- Closes the electronics end of a robot joint; fitters take it off to reach plugs and a brake button. 9,000 a year.
- Datum: the joint's axis, z from its output face.
- It sits on an aluminium barrel, 116 mm outside and 109 mm inside, cut by a plane that crosses the axis at z = 103.5 and rises 22° toward 0°.
- The rim has four M3 threads parallel to the axis, on a 107 mm circle at 45, 135, 225 and 315°, in 8 mm wide ribs on the barrel's inside. Each starts in a 5.5 mm spot face, 1.3 mm deep. Screws may reach 8 mm below the rim.
- A foam gasket, 1.5 mm thick and 117.6 mm across, lies on the rim and must be squeezed to 1 mm.
- Inside, the brake button is the highest point: z = 123, 29 mm from the axis at 120°.
- IP54, oil mist, people's hands, light knocks. It shows, so it is coloured.

A coloured shell that meets oil, at 9,000 a year, suits injection-moulded polypropylene with a 2 mm wall. The mould opens along the joint's axis, so the skirt narrows toward the top, and recesses and screw holes have draft.

The crown stands at z = 130 on the axis and tilts 8°. That leaves a little over 2 mm above the brake button.

Screws that pulled on the skirt would crush the foam unevenly. Instead a pillar under each head ends in a 5 mm foot that stands in the rim's spot face. The foot takes the screw's force and sets the gasket at 1 mm. The pillars can still creep, so the screws are tightened lightly.

The rim slopes, so the screws differ: 16 mm long on the high side and 30 mm on the low side. Their recesses open outward, which keeps them free of undercuts. The skirt draws in toward the top, which limits the height of the low seats: 35 mm screws would leave only 0.2 mm of plastic outside each screw hole, too thin to fill or to last. With 30 mm screws the seats are 5 mm lower, which leaves 1 mm there.

A bead of 59.3 mm radius and 3 mm height overhangs the gasket's edge by 0.5 mm.

The model, in FreeCAD:

```python
"""Large cap."""

import math
import FreeCAD as App
import Part
from FreeCAD import Vector

r = 58  # barrel and port
rim_z = 103.5  # the slanted rim, on the axis
rim_slant = 22
cap_z = 130  # the crown, on the axis
cap_slant = 8
cap_taper = 2.8
cap_crown = 3
cap_screws = {45: 16, 135: 30, 225: 30, 315: 16}  # angle: length
cap_screw_r = r - 4.5

RIB_W = 8
CAP_WALL = 2
BEAD_H = 3
BEAD_OUT = 1.3
GASKET_SET = 1
CAP_RECESS = 6.6
CAP_SCREW_REACH = 8
CAP_FOOT_D = 5
CAP_SPOT = 1.3


def tan(angle):
    return math.tan(math.radians(angle))


def polar(r, angle):
    return r * math.cos(math.radians(angle)), r * math.sin(math.radians(angle))


def level(r, z, slant=0):
    """A ring round z that rises toward +x, as its centre and two half axes."""
    return Vector(0, 0, z), Vector(r, 0, r * tan(slant)), Vector(0, r, 0)


def blend(*rings):
    """Faces that flow from the first ring to the last, tangent toward the rings between."""
    faces = []
    for a, b in ((1, 1), (1, -1), (-1, 1), (-1, -1)):
        surface = Part.BezierSurface()
        surface.increase(len(rings) - 1, 2)
        for i, (c, u, v) in enumerate(rings, 1):
            surface.setPole(i, 1, c + u * a)
            surface.setPole(i, 2, c + u * a + v * b)
            surface.setPole(i, 3, c + v * b)
            surface.setWeight(i, 2, math.sqrt(0.5))
        faces.append(surface.toShape())
    return faces


def lid(ring):
    c, u, v = ring
    edges = []
    for a, b in ((1, 1), (-1, 1), (-1, -1), (1, -1)):
        curve = Part.BezierCurve()
        curve.setPoles([c + u * a, c + u * a + v * b, c + v * b])
        curve.setWeight(2, math.sqrt(0.5))
        edges.append(curve.toShape())
    return Part.Face(Part.Wire(edges))


def closed(faces):
    return Part.makeSolid(Part.makeShell(faces))


def on_rim(angle, above=0):
    """Where a cap screw's axis meets the rim."""
    x, y = polar(cap_screw_r, angle)
    return Vector(x, y, rim_z + x * tan(rim_slant) + above)


def lug(r, angle, width, z=0):
    """A round end at that radius, running outward."""
    h, end = width / 2, r + 10
    outline = Part.Wire([
        Part.Arc(Vector(r, h, z), Vector(r - h, 0, z), Vector(r, -h, z)).toShape(),
        Part.makeLine(Vector(r, -h, z), Vector(end, -h, z)),
        Part.Arc(Vector(end, -h, z), Vector(end + h, 0, z), Vector(end, h, z)).toShape(),
        Part.makeLine(Vector(end, h, z), Vector(r, h, z)),
    ])
    return outline.rotated(Vector(0, 0, 0), Vector(0, 0, 1), angle)


def drafted_lug(angle, width, low, high, draft):
    """A lug that widens upward."""
    return Part.makeLoft([lug(cap_screw_r, angle, width, low),
                          lug(cap_screw_r, angle, width + 2 * (high - low) * tan(draft), high)], True, True)


def cap_form(inset=0):
    """The cap's outside with its bead, or a face that far inside it."""
    foot = rim_z + GASKET_SET / math.cos(math.radians(rim_slant))
    top_r, top_z = r - cap_taper - inset, cap_z - inset
    skirt = level(r + 0.4 - inset, foot + (BEAD_H + 0.8 if not inset else 1), rim_slant)
    bead = ([level(r + 0.5 - inset, foot - 1, rim_slant)] if inset else
            [level(r + BEAD_OUT, foot, rim_slant), level(r + BEAD_OUT - 0.03, foot + BEAD_H, rim_slant)])
    corner = level(top_r, top_z - cap_crown, cap_slant)
    brow, flat = level(0.65 * top_r, top_z, cap_slant), level(0.25 * top_r, top_z, cap_slant)
    side = tuple(c + (s - c) * 0.3 for c, s in zip(corner, skirt))
    edge = tuple(c + (b - c) * 0.45 for c, b in zip(corner, brow))
    rings = [*bead, skirt, side]
    faces = [face for pair in zip(rings, rings[1:]) for face in blend(*pair)]
    return closed([lid(rings[0]), *faces, *blend(side, corner, edge), *blend(edge, brow, flat), lid(flat)])


def cap_seat(angle):
    return on_rim(angle, cap_screws[angle] - CAP_SCREW_REACH)


def cap_room():
    """The inside, with a pillar under each screw"""
    room = cap_form(CAP_WALL)
    for angle in cap_screws:
        ledge = cap_seat(angle).z - CAP_WALL
        room = room.cut(drafted_lug(angle, RIB_W, on_rim(angle, -8).z, ledge + 1, 0.8))
        room = room.cut(drafted_lug(angle, CAP_RECESS + 3, ledge, ledge + 15, 0.8))
    return room


def cap_screw_way(angle):
    """The open recess for a screw's head, and the drafted hole under it."""
    seat = cap_seat(angle)
    depth = cap_screws[angle] - CAP_SCREW_REACH + CAP_SPOT
    recess = drafted_lug(angle, CAP_RECESS, seat.z, seat.z + 15, 1.5)
    hole = Part.makeCone(1.65, 1.65 + depth * tan(0.6), depth, seat - Vector(0, 0, depth))
    return recess.fuse(hole)


def cap_foot(angle):
    """Under each pillar: it stands in the rim's spot face, takes the screw's force and sets the gasket's squeeze"""
    return Part.makeCone(CAP_FOOT_D / 2, CAP_FOOT_D / 2 + 4 * tan(1), 4, on_rim(angle, -CAP_SPOT))


piece = cap_form().cut(cap_room())
for angle in cap_screws:
    piece = piece.fuse(cap_foot(angle))
    piece = piece.cut(cap_screw_way(angle))

result = piece.removeSplitter()
Part.show(result)
```
